Any maker's NEMA 23 stepper must bolt to our gearbox, true to the input shaft. Please design the piece between them. Datum: input axis, motor face at z 0; sizes in mm.
- Motor: 38.1 pilot, holes on a 47.14 square for M4 screws.
- Bearing block: face at z 22, 60 square; spigot 42.96 across, z 17 to 22; M4 threads 7.7 deep at (±24.5,±16.5), for M4 x 20 screws; 3 mm pin at (-24.5,24.5), standing 4 below the face.
- Clamp ring on the shaft: 36 across, z 7 to 17, turning at 1,500 rpm. Its M4 socket screw lies across the axis at z 12, 14 off centre, with the head's seat 5 short of the centre line. A fitter must reach it with the motor in place.

The motor's reaction is 2.5 N·m. Dry workshop. 1,200 a year.

The motor has to line up with the shaft, so the register for the block and the motor's pilot bore are cut in one set-up. The adapter is milled from 6061-T6 and anodised black, with both bores masked.

It is a 60 mm square, 22 mm thick. The 43 mm register runs down to 4 mm above the motor face and leaves 3.5 mm around the clamp ring, but only 2 mm at the head of its screw, which stands out of the ring. Below it a 38.15 mm bore takes the pilot with 0.05 mm of play.

Four M4 threads, 10 mm deep, take the motor. The screws to the block sit in holes sunk 8.5 mm from the motor side. That leaves 13.5 mm under the heads and 6.5 mm of thread in the block, and keeps the heads clear of the motor.

Two 7.8 mm key holes at z 12 enter from opposite sides, each 14 mm off centre, so at most half a turn of the shaft brings the clamp screw to one. They stay open to dust, but keep a fingertip away from the turning clamp screw: its head passes 13 mm inside the face, and ISO 13857 asks for 5 mm behind a round hole of up to 8 mm, but for 20 mm behind one just over that. At 7.8 mm a drill may cut 0.2 mm wide, and the key and the screw's 7 mm head still pass.

The model, in CadQuery:

```python
"""Motor adapter. Origin: the input axis at the motor face, which is NEMA 23."""

import math
import cadquery as cq

ADAPTER_H = 22
EDGE = 0.3  # edge break
MOUTH = 0.2  # chamfer of small holes
PITCH = {2.5: 0.45, 3: 0.5, 4: 0.7}
CORE = {2.5: 2.05, 3: 2.5, 4: 3.3}
CLEARANCE = {2.5: 2.9, 3: 3.4, 4: 4.5}
DRILL_POINT = 140
RUN_OUT = 1.75  # pitches of core hole under a blind thread
CLOCK_HOLE_D = 3.1
CLOCK_HOLE_DEPTH = 4.5
ADAPTER_PIN_AT = (-24.5, 24.5)
CORNER_R = 5
BLOCK = 60
STACK_SCREW_M = 4
ADAPTER_SCREWS = [(x, y) for x in (-24.5, 24.5) for y in (-16.5, 16.5)]
ADAPTER_HEAD_D, ADAPTER_HEAD_H = 7.5, 8.5
SPIGOT_D = 43
PILOT_D, PILOT_H = 38.15, 4  # takes the NEMA 23 pilot of 38.1
MOTOR_SQUARE, MOTOR_M, MOTOR_THREAD = 47.14, 4, 10  # NEMA 23 bolt pattern
KEY_HOLE_D, CLAMP_X, CLAMP_Z = 7.8, 14, 12  # a hole over 8 would let a fingertip too near the clamp screw
CLAMP_SEAT = 5


def point_length(d):
    return d / 2 / math.tan(math.radians(DRILL_POINT / 2))


def hole_shape(*steps, mouth=EDGE):
    """A hole from z = 0 down, in steps of (diameter, depth), with a chamfered mouth and the drill's point."""
    first, last = steps[0], steps[-1]
    outline, top = [(0, 0), (first[0] / 2 + mouth, 0)], mouth
    for d, depth in steps:
        outline += [(d / 2, -top), (d / 2, -depth)]
        top = depth
    outline.append((0, -last[1] - point_length(last[0])))
    return cq.Workplane("XZ").polyline(outline).close().revolve(360, (0, 0, 0), (0, 1, 0))


def tapped(m, depth):
    return hole_shape((m, depth), (CORE[m], depth + RUN_OUT * PITCH[m]), mouth=MOUTH)


MOTOR_POINTS = [(x * MOTOR_SQUARE / 2, y * MOTOR_SQUARE / 2) for x, y in ((-1, -1), (1, -1), (1, 1), (-1, 1))]

adapter = (
    cq.Workplane("XY")
    .box(BLOCK, BLOCK, ADAPTER_H, centered=(True, True, False))
    .edges("|Z")
    .fillet(CORNER_R)
    .faces(">Z")
    .workplane(origin=(0, 0, ADAPTER_H))
    .cboreHole(PILOT_D, SPIGOT_D, ADAPTER_H - PILOT_H)
    .faces("<Z or >Z")
    .edges()
    .chamfer(EDGE)
    .faces("<Z")
    .workplane(origin=(0, 0, 0))
    .pushPoints(ADAPTER_SCREWS)
    .cboreHole(CLEARANCE[STACK_SCREW_M], ADAPTER_HEAD_D, ADAPTER_HEAD_H)
)

motor_hole = tapped(MOTOR_M, MOTOR_THREAD).rotate((0, 0, 0), (1, 0, 0), 180)
for x, y in MOTOR_POINTS:
    adapter = adapter.cut(motor_hole.translate((x, y, 0)))

adapter = adapter.cut(hole_shape((CLOCK_HOLE_D, CLOCK_HOLE_DEPTH)).translate((*ADAPTER_PIN_AT, ADAPTER_H)))

# key holes to the clamp screw, half a turn apart
key_hole = hole_shape((KEY_HOLE_D, BLOCK / 2 - CLAMP_SEAT), mouth=MOUTH)
for way in (-1, 1):
    adapter = adapter.cut(
        key_hole.rotate((0, 0, 0), (1, 0, 0), -90 * way).translate((way * CLAMP_X, way * BLOCK / 2, CLAMP_Z))
    )

result = adapter
```
